This is the last gear of a side brush drive in a floor robot; its shaft comes out of the gear case and carries the brush. Two per robot, 200,000 a year.

Datum: the motor's face; heights run toward the floor. The driving pinion has 12 teeth of module 0.8, 20°, shifted by +0.3, from 10.2 to 16.6, and its axis is 22.4 mm away. The case offers a shoulder at 10.6 with a 4 mm post up to 13.6. The cover's inner face is at 17, and its plain hole, 8.1 to 8.2 mm across, ends at 22.8. The brush has a hexagon socket 6.56 mm across flats, from 24.4 to 27.3, and is held by one 2.2 mm thread-forming screw.

The brush turns at 136 rpm with 0.05 N m, or 0.25 when it jams. Hair and grit gather at the shaft's exit.

At 136 rpm and such small loads, plain bearings are enough, so gear, shaft and key become one acetal moulding with no metal in it.

The pinion and the axis distance call for 44 teeth, shifted by -0.3. A jam puts 0.25/0.0176 = 14 N on a tooth. The wheel is 5.6 mm thick, but a ring-shaped recess leaves a 2.6 mm web and a rim about 2.3 mm thick, so it cools evenly and stays round.

A bore 4.2 to 4.3 mm across turns on the case's post, and the shaft, about 8 mm across, runs in the cover. One support lies inside the wheel's web and the other beyond the wheel, which keeps it square. A 10.4 mm collar ends 0.2 mm short of the cover and takes the pull when the brush is tugged.

The hexagon, 6.5 mm across flats, tapers slightly so the brush slips on. The screw hole runs up its middle and stops short of the post's bore.

The part in FreeCAD (millimetres):

```python
"""Brush gear."""

import math
import FreeCAD as App
import Part
from FreeCAD import Vector

SLIGHT = 0.6  # draft on the shaft, the hexagon and the holes
PLAY = 0.2  # running clearance between mouldings
SMALL_PILOT_D = 1.6
SMALL_DEPTH = 6.6


def lean(height, draft=SLIGHT):
    return abs(height) * math.tan(math.radians(draft))


def polar(radius, angle, z=0):
    return Vector(radius * math.cos(math.radians(angle)), radius * math.sin(math.radians(angle)), z)


BACKLASH, SHIFT = 0.16, 0.3  # in modules
OUTPUT_TEETH, OUTPUT_MODULE = 44, 0.8
CASE_WALL, CASE_RIM = 1.8, 17
CASE_TOP = CASE_RIM + CASE_WALL
OUTPUT_Z = 10.8, 16.4
JOURNAL_D = 10.4
SHAFT_D = 8
KEY_AF = 6.5
BRUSH_KEY_Z = 23.2, 27.3


def hexagon(across, z):
    return Part.makePolygon([polar(across / math.sqrt(3), 60 * (k % 6), z) for k in range(7)])


def cone(d, start, end):
    """A round pin or hole, d across at height end, widening toward height start."""
    rise = end - start
    way = Vector(0, 0, 1 if rise > 0 else -1)
    return Part.makeCone(d / 2 + lean(rise), d / 2, abs(rise), Vector(0, 0, start), way)


def gear_outline(teeth, module, shift):
    """Involute teeth of 20 degrees, with a gap toward -x."""
    angle, pitch = math.radians(20), teeth * module / 2
    base, tip, root = pitch * math.cos(angle), pitch + (1 + shift) * module, pitch - (1.25 - shift) * module
    half_at_pitch = (math.pi / 2 + 2 * shift * math.tan(angle) - BACKLASH / 2) / teeth

    def involute(a):
        return math.tan(a) - a

    def half(r):
        return math.degrees(half_at_pitch + involute(angle) - involute(math.acos(min(base / r, 1))))

    low, step = max(base, root), 360 / teeth
    flank, edges = (low, (low + tip) / 2, tip), []
    for k in range(teeth):
        middle = k * step + 180 + step / 2

        def on(r, side, ahead=0):
            return polar(r, middle + ahead + side * half(r))

        edges.append(Part.Arc(*[on(r, -1) for r in flank]).toShape())
        edges.append(Part.LineSegment(on(tip, -1), on(tip, 1)).toShape())
        edges.append(Part.Arc(*[on(r, 1) for r in flank[::-1]]).toShape())
        foot = [on(low, 1)]
        if root < low:
            foot += [on(root, 1), on(root, -1, step)]
        foot.append(on(low, -1, step))
        edges += [Part.LineSegment(a, b).toShape() for a, b in zip(foot, foot[1:])]
    return Part.Face(Part.Wire(edges))


low, high = OUTPUT_Z
root = (OUTPUT_TEETH / 2 - 1.25 - SHIFT) * OUTPUT_MODULE

gear = gear_outline(OUTPUT_TEETH, OUTPUT_MODULE, -SHIFT).extrude(Vector(0, 0, high - low))
gear.translate(Vector(0, 0, low))

floor = Vector(0, 0, low + 2.6)
depth = high - floor.z
recess = Part.makeCone(root - 2.3, root - 2.2, depth, floor)
recess = recess.cut(Part.makeCone(JOURNAL_D / 2 + 0.6, JOURNAL_D / 2 + 0.5, depth, floor))
gear = gear.cut(recess)

journal = Part.makeCylinder(JOURNAL_D / 2, CASE_RIM - PLAY - high, Vector(0, 0, high))
shaft = cone(SHAFT_D - 0.1, high, BRUSH_KEY_Z[0])
key_start, key_end = BRUSH_KEY_Z
key = Part.makeLoft(
    [hexagon(KEY_AF, key_start), hexagon(KEY_AF - 2 * lean(key_end - key_start), key_end)], True, True
)
gear = gear.fuse(journal).fuse(shaft).fuse(key).removeSplitter()

gear = gear.cut(cone(4.1, low, CASE_TOP + 1))  # runs on the case's post
gear = gear.cut(cone(SMALL_PILOT_D, key_end, key_end - SMALL_DEPTH))

result = gear
Part.show(result)
```
